This piece closes the inner frame of a cleaning robot above its two water tanks, ties two upright walls together and carries the roof cover and push handle. One per robot, 300 a year.

Datum: top face, body centre; y runs to the rear.

- Tank necks pass through: 110 × 100 at y −104 and 270 × 144 at y 75, corners R40.
- Walls, screwed from below with M5: x −205, 130, 205 at y −207 and 197.
- Roof posts, M5: x ±132, y −160 and 168.
- Handle, M8 from below, through a 4.76 mm steel plate (514 × 36 mm) that lies under the sheet: x ±243, y 333. Push 240 N, 99 mm above.
- Front sensor frame, M4: x ±105, y −320. Camera foot, M4: x ±14, y −294.
- Rear cover, M5 from behind: x ±205, 23 mm down.
- A 30 mm hose grommet (36 mm hole) at x 229, y −22.
- Covers' inside: x ±296, y −376 to 356, corners cut off from x 193 in front and 253 behind, to y −278 and 289 at the sides.
- Hands must reach the bays before and behind the tanks.

So many positions in one plane suggest a single laser-cut sheet: every hole comes from one program and no tool is needed. I use 3.04 mm S235, 556 mm wide and 693 mm long, with its corners cut to follow the covers, powder-coated against splashes.

Large openings weaken a flat sheet, so both long sides are bent down 32 mm, and the rear edge 36 mm. The rear flange also takes the rear cover's screws. The neck openings leave 2.5 mm all round, as moulded tanks vary. Four slots of 190 × 76 mm, two in front and two behind, let hands and cables through.

Most threads are clinch nuts, because 3 mm holds too few turns of M5 and the far side is out of reach later. The handle's holes are 10.5 mm for M8, so that the bent handle's legs find their place.

CAD program (FreeCAD, mm):

```python
"""Top plate. x runs to the left and y to the rear; z counts up from the floor, so the brief's datum, the top face, lies at z 941."""

import math
import FreeCAD as App
import Part
from FreeCAD import Vector

SIDES = (1, -1)  # left, right
PLATE = 3.04
CLEAR = {4: 4.8, 5: 5.8, 6: 7, 8: 9}  # ISO 273 clearance holes
CLINCH = {3: (4.2, 6.3, 1.5), 4: (5.4, 7.9, 2), 5: (6.4, 8.7, 2), 6: (8.7, 11, 4)}  # self-clinching nuts: hole, body, height
X, Y, Z = Vector(1, 0, 0), Vector(0, 1, 0), Vector(0, 0, 1)
WALL = 4
FRONT, FRONT_HALF, CORNER_Y = -380, 195, -280
REAR = 360
REAR_HALF = 255
REAR_CORNER_Y = 290
HATCH_DEEP = 14
WELL_Z = 1020
HANDLE_X = 243
HANDLE_Y = 333
NECK_GAP = 2.5
WELL_DRAIN_AT = (136, -22)
FLOOR_TAB = (205, 36)
MASK_POST = 25
MOUNT_FRONT = FRONT + HATCH_DEEP + WALL + MASK_POST
FRONT_WALL_Y = -193
REAR_WALL_Y = 183
HOOD_POST = 75
TOP_FACE = WELL_Z - WALL - HOOD_POST
TOP_Z, TOP_HALF = TOP_FACE - PLATE, 278
MAST_X = 145
GROMMET = (30, 36, 42)
WELL_HOSE_X = 240
NECK_R = 40
CLEAN_Y = -104
CLEAN_NECK = (110, 100)
DIRTY_Y = 75
DIRTY_NECK = (270, 144)
PERCH_Y = -312


def grid(xs, ys, zs):
    return [Vector(x, y, z) for x in xs for y in ys for z in zs]


def both(half, middle=0):
    return (middle + half, middle - half)


def holes(places, d, depth, along=Z):
    return [Part.makeCylinder(d / 2, depth, place, along) for place in places]


def outline(points):
    """A face of one polygon."""
    return Part.Face(Part.makePolygon(points + points[:1]))


def mirrored(half):
    """A whole outline from its right half."""
    return half + [(-u, v) for u, v in reversed(half)]


def bend_radius(t):
    return round(1.3 * t, 1)


def flange(sheet, corner, inward, rise, width, leg, t):
    """Bends a leg up from a sheet's edge, with reliefs. corner: the middle of the bend's outer corner line; inward: along the sheet."""
    r = bend_radius(t)
    along = inward.cross(rise)

    def at(u, v, w=-width / 2):
        return corner + inward * u + rise * v + along * w

    strip = outline([at(0, 0), at(r + t, 0), at(r + t, t), at(0, t)])
    sheet = sheet.cut(strip.extrude(along * width))
    for end in SIDES:
        w = end * width / 2
        relief = outline([at(-t, 0, w), at(r + 2 * t, 0, w), at(r + 2 * t, t, w), at(-t, t, w)])
        sheet = sheet.cut(relief.extrude(along * (end * 1.5 * t)))

    c = r + t
    outer, inner = c - c * math.sqrt(0.5), c - r * math.sqrt(0.5)
    section = Part.Wire([
        Part.Arc(at(c, 0), at(outer, outer), at(0, c)).toShape(),
        Part.LineSegment(at(0, c), at(0, leg)).toShape(),
        Part.LineSegment(at(0, leg), at(t, leg)).toShape(),
        Part.LineSegment(at(t, leg), at(t, c)).toShape(),
        Part.Arc(at(t, c), at(inner, inner), at(c, t)).toShape(),
        Part.LineSegment(at(c, t), at(c, 0)).toShape(),
    ])
    return sheet.fuse(Part.Face(section).extrude(along * width)).removeSplitter()


def slots(places, long, wide, depth):
    r, half = wide / 2, (long - wide) / 2
    cutters = []
    for p in places:
        a, b = p + Vector(-half, -r, 0), p + Vector(half, -r, 0)
        c, d = p + Vector(half, r, 0), p + Vector(-half, r, 0)
        section = Part.Wire([
            Part.LineSegment(a, b).toShape(),
            Part.Arc(b, p + X * (half + r), c).toShape(),
            Part.LineSegment(c, d).toShape(),
            Part.Arc(d, p - X * (half + r), a).toShape(),
        ])
        cutters.append(Part.Face(section).extrude(Z * depth))
    return cutters


def neck_openings(z, gap, depth):
    """Round the two tanks' necks."""
    openings = []
    for y, (wide, long) in ((CLEAN_Y, CLEAN_NECK), (DIRTY_Y, DIRTY_NECK)):
        w, h = wide + 2 * gap, long + 2 * gap
        box = Part.makeBox(w, h, depth, Vector(-w / 2, y - h / 2, z))
        corners = [e for e in box.Edges if e.BoundBox.ZLength > depth / 2]
        openings.append(box.makeFillet(NECK_R + gap, corners))
    return openings


WALL_ROWS = (FRONT_WALL_Y - 14, REAR_WALL_Y + 14)
TOP_SCREWS = grid((-205, 130, 205), WALL_ROWS, [TOP_Z])
MAST_SCREWS = grid(both(MAST_X - 40), [MOUNT_FRONT + 17], [TOP_Z])
REAR_SCREWS = grid(both(FLOOR_TAB[0]), [REAR - WALL], [TOP_Z - 20])
HOOD_POSTS = grid(both(132), (-160, 168), [TOP_Z])
HANDLE_SCREWS = grid(both(HANDLE_X), [HANDLE_Y], [TOP_Z])
TOP_GROMMET = Vector(WELL_HOSE_X - 11, WELL_DRAIN_AT[1], TOP_Z)
PERCH_SCREWS = grid(both(14), [PERCH_Y + 18], [TOP_Z])

rear, side = REAR - WALL, (CORNER_Y + 20, REAR_CORNER_Y + 14)
points = mirrored([(FRONT_HALF, MOUNT_FRONT), (TOP_HALF, side[0]), (TOP_HALF, side[1]), (REAR_HALF - 10, rear)])
top = outline([Vector(x, y, TOP_Z) for x, y in points]).extrude(Z * PLATE)
top = flange(top, Vector(0, rear, TOP_FACE), -Y, -Z, 440, 36, PLATE)
for s in SIDES:
    top = flange(top, Vector(s * TOP_HALF, sum(side) / 2, TOP_FACE), X * -s, -Z, side[1] - side[0], 32, PLATE)

cutters = neck_openings(TOP_Z, NECK_GAP, PLATE)
cutters += slots(grid(both(150), (-262, 262), [TOP_Z]), 190, 76, PLATE)  # for hands and cables
cutters += holes(MAST_SCREWS + PERCH_SCREWS, CLINCH[4][0], PLATE)
cutters += holes(TOP_SCREWS + HOOD_POSTS, CLINCH[5][0], PLATE)
cutters += holes(REAR_SCREWS, CLINCH[5][0], PLATE, -Y)
cutters += holes([TOP_GROMMET], GROMMET[1], PLATE)
cutters += holes(HANDLE_SCREWS, CLEAR[8] + 1.5, PLATE)
for cutter in cutters:
    top = top.cut(cutter)

result = top.removeSplitter()
Part.show(result)
```
